A fermenter's lid, 4.5 kg with its fittings, is lifted by two bent-rod handles, and each handle stands on one of these feet, 400 a year. The foot sits on the lid's top face, centred on radius 73 mm from the lid's axis, between glands that reach radius 51 and the rim at radius 82; two M4 × 16 countersunk screws, 14 mm apart along the rim, come up through the 8 mm lid with their heads sunk 0.2 mm into its underside. The handle's 5 mm legs are welded in, 32 mm apart along the rim, and its bar lies 10.5 mm further out than they do; one hand may take the whole 44 N, and everything is steamed at 121 °C.

The foot joins a welded handle to a lid that is screwed from below. I cut it as a 44 × 12 mm slot shape from 10 mm plate by laser, then drill and tap it. It is 304, which bears the steam and can be welded to the handle.

The two legs stand in blind holes 5.1 mm wide and 6 mm deep, which hold them upright for welding. Each hole shares its centre with the foot's round end, so there is 3.45 mm of metal around it, and 4 mm is left beneath.

The screws reach 16.2 − 8 = 8.2 mm into the foot. At 10 mm high it takes all of that thread, and the tips stay 1.8 mm below the top. The M4 threads run right through, so the tap has a free exit.

With one hand on one handle, the load tips the foot over its 6 mm half width: (44 × 10.5 / 6 + 44) / 2 = 60 N on each screw, which is little for M4.

The part in build123d (millimetres):

```python
"""Handle foot."""

from build123d import *

UP = (Align.CENTER, Align.CENTER, Align.MIN)
CUT = Mode.SUBTRACT
FOOT_L = 44
FOOT_W = 12
FOOT_H = 10
FOOT_SCREWS = 14
HANDLE_D = 5
HANDLE_SPAN = 32
HANDLE_SUNK = 6


def rod(d, z0, z1, mode=Mode.ADD):
    with Locations((0, 0, z0)):
        Cylinder(d / 2, z1 - z0, align=UP, mode=mode)


def bore(d, z0, z1):
    rod(d, z0, z1, CUT)


def pair(at, dx=0, dy=0):
    return [(at[0] - dx / 2, at[1] - dy / 2), (at[0] + dx / 2, at[1] + dy / 2)]


with BuildPart() as foot:
    with BuildSketch():
        SlotOverall(FOOT_L, FOOT_W)
    extrude(amount=FOOT_H)
    with Locations(*pair((0, 0), HANDLE_SPAN)):
        bore(HANDLE_D + 0.1, FOOT_H - HANDLE_SUNK, FOOT_H)
    with Locations(*pair((0, 0), FOOT_SCREWS)):
        bore(4, 0, FOOT_H)

result = foot.part
```
